Under a toy quadcopter's floor hangs a lithium pouch cell, 20 x 38 x 8 mm, 10.5 g. Design what carries and encloses it; 200,000 a year.

Origin: ground, body centre, +y ahead, mm. The floor's underside is z 28.8. The cell is centred on y 3, its underside at z 19; ribs from the floor stop at z 27.4 to leave it room to swell. Guide ribs have their inner faces at x ±11.7. In front, a pocket 8.4 wide opens rearward at y 23.7, 2 deep, from z 27.6 up. Behind, at (0, −28.3), the floor has an M2 brass thread from z 28.8 up. Its screw is M2 x 7: 3 of thread at the tip, then a 1.5 neck.

The cell's plug hangs at (0, −21), 7.2 x 4.4, down to z 23.1, with two 1.1 leads.

Toy rules: it opens only with a tool, and the screw stays with it. Keep above z 15. It must survive a 1 m fall.

The cell needs a closed box that a child can't open and an adult can refit without losing anything. I mould a tray in ABS, stiff enough at 1 mm walls, 23 mm wide and 48.5 mm long, with its underside at z 18.

A tongue 8 mm wide slides into the front pocket, so one screw at the back is enough. That screw passes an ear with a 4.2 mm high boss. A lip in the boss, 1 mm thick and 1.65 mm wide, clears the 1.5 mm neck but not the 2 mm thread: the screw is driven through once and then stays. The 2.4 mm room above the lip takes the 3 mm of thread when it is undone.

Two ramped stops behind the cell leave it about 38.8 mm. They stand at x ±8.4, clear of the plug, which has the rear of the tray to itself. The inner rim slopes as a lead-in for the cell.

The part in build123d (millimetres):

```python
"""Battery door."""

import functools
import math
from build123d import *

DRAFT = 0.7
FLOOR_Z = 28.8
PLAY = 0.2
CAPTIVE_THREAD = 3
CAPTIVE_LIP, CAPTIVE_LIP_D, CAPTIVE_ROOM_D, CAPTIVE_BOSS_D = 1, 1.65, 2.4, 4.8
CAPTIVE_BOSS_H = CAPTIVE_LIP + CAPTIVE_THREAD + PLAY  # the undone thread draws back into it
CELL_STOP_X = 8.4
CELL_SIZE = (20, 38, 8)
CELL_Y = 3
CELL_PLAY = 0.4
CELL_RAMP = 1.5
DOOR_W, DOOR_REAR, DOOR_Z, DOOR_WALL, DOOR_SCREW_Y, DOOR_TONGUE_W, DOOR_EAR_W = 23, -25, 18, 1, -28.3, 8, 7
DOOR_FRONT = CELL_Y + CELL_SIZE[1] / 2 + CELL_PLAY + DOOR_WALL + 0.1
CELL_Z = DOOR_Z + DOOR_WALL


def lean(height):
    """What a drafted wall moves over that height."""
    return abs(height) * math.tan(math.radians(DRAFT))


def both_sides(points):
    """A closed outline from its right half."""
    return [*points, *[(-p[0], *p[1:]) for p in reversed(points) if p[0]]]


def outline(points):
    """A face from corners (x, y) or (x, y, corner radius)."""
    face = Face(Wire.make_polygon([(p[0], p[1]) for p in points]))
    for x, y, radius in (p for p in points if len(p) > 2):
        face = face.fillet_2d(radius, [face.vertices().sort_by_distance((x, y, 0))[0]])
    return face if face.normal_at().Z > 0 else -face


def turned(*points):
    """A body of revolution about Z from corners (r, z) or (r, z, corner radius)."""
    with BuildPart() as body:
        revolve(Plane.XZ * outline(points), Axis.Z)
    return body.part


def post(d, root, tip):
    """A round post that is d across at z = root and narrows by the draft toward z = tip."""
    return turned((0, root), (d / 2, root), (d / 2 - lean(tip - root), tip), (0, tip))


def pad(w, l, root, tip, radius=0.0, draft=DRAFT):
    """A rectangular pad that is w by l at z = root and narrows by the draft toward z = tip."""
    with BuildPart() as body:
        with BuildSketch(Plane.XY.offset(root)):
            RectangleRounded(w, l, radius) if radius else Rectangle(w, l)
        extrude(amount=abs(tip - root), dir=(0, 0, tip - root), taper=draft if tip > root else 0)
        if tip < root and draft:
            return pad(w, l, root, 2 * root - tip, radius, draft).mirror(Plane.XY.offset(root))
    return body.part


def across(points, width):
    """An outline in x and z, drawn out evenly to both sides of y = 0."""
    return Solid.extrude(Plane.XZ.offset(-width / 2) * outline(points), (0, -width, 0))


def captive_bore(seat):
    """The lip that keeps a captive screw, whose head bears at z = seat, and above it the room for its thread."""
    lip, room, end = CAPTIVE_LIP_D / 2, CAPTIVE_ROOM_D / 2, seat + CAPTIVE_BOSS_H
    return turned((0, seat), (lip + 0.2, seat), (lip, seat + 0.2), (lip, seat + CAPTIVE_LIP), (room, seat + CAPTIVE_LIP), (room + lean(end - seat), end), (0, end))


@functools.cache
def make_battery_door():
    """A tray that carries the cell; its sides and underside show below the floor."""
    length, middle = DOOR_FRONT - DOOR_REAR, (DOOR_FRONT + DOOR_REAR) / 2
    with BuildPart() as door:
        with Locations((0, middle)):
            add(pad(DOOR_W, length, FLOOR_Z, DOOR_Z, 1.6))
        fillet(door.faces().sort_by(Axis.Z)[0].edges(), 0.9)
        with Locations((0, middle)):
            add(pad(DOOR_W - 2 * DOOR_WALL, length - 2 * DOOR_WALL, FLOOR_Z, DOOR_Z + DOOR_WALL, 0.6), mode=Mode.SUBTRACT)
        # lead-in round the rim, tongue in front, ear for the captive screw behind, ramped stops for the cell
        with Locations((0, middle)):
            add(pad(DOOR_W - DOOR_WALL, length - DOOR_WALL, FLOOR_Z, FLOOR_Z - CELL_RAMP, 1.1, 20), mode=Mode.SUBTRACT)
        add(Rot(0, 0, 90) * across([(DOOR_FRONT - 0.3, FLOOR_Z), (DOOR_FRONT + 1.7, FLOOR_Z), (DOOR_FRONT + 1.7, FLOOR_Z - 0.7), (DOOR_FRONT + 1.3, FLOOR_Z - DOOR_WALL),
                                    (DOOR_FRONT - 0.3, FLOOR_Z - DOOR_WALL)], DOOR_TONGUE_W))
        ear = both_sides([(DOOR_EAR_W / 2, DOOR_REAR + 0.3), (DOOR_EAR_W / 2, DOOR_SCREW_Y - 3, 2.8)])
        extrude(Pos(0, 0, FLOOR_Z - DOOR_WALL) * outline(ear), amount=DOOR_WALL)
        with Locations((0, DOOR_SCREW_Y)):
            add(post(CAPTIVE_BOSS_D, FLOOR_Z, FLOOR_Z - CAPTIVE_BOSS_H))
            add(captive_bore(FLOOR_Z - CAPTIVE_BOSS_H), mode=Mode.SUBTRACT)
        face, top = CELL_Y - CELL_SIZE[1] / 2 - CELL_PLAY, CELL_Z + 2.8
        with BuildPart(mode=Mode.PRIVATE) as stop:
            add(Rot(0, 0, 90) * across([(face, CELL_Z - 0.5), (face - 0.03, top - CELL_RAMP), (face - 0.8, top), (face - 1.2, top), (face - 1.25, CELL_Z - 0.5)], 5))
            add(Pos(0, face) * pad(4.8, 4, CELL_Z - 0.5, top), mode=Mode.INTERSECT)
        with GridLocations(2 * CELL_STOP_X, 0, 2, 1):
            add(stop.part)
    return door.part


result = make_battery_door()
```
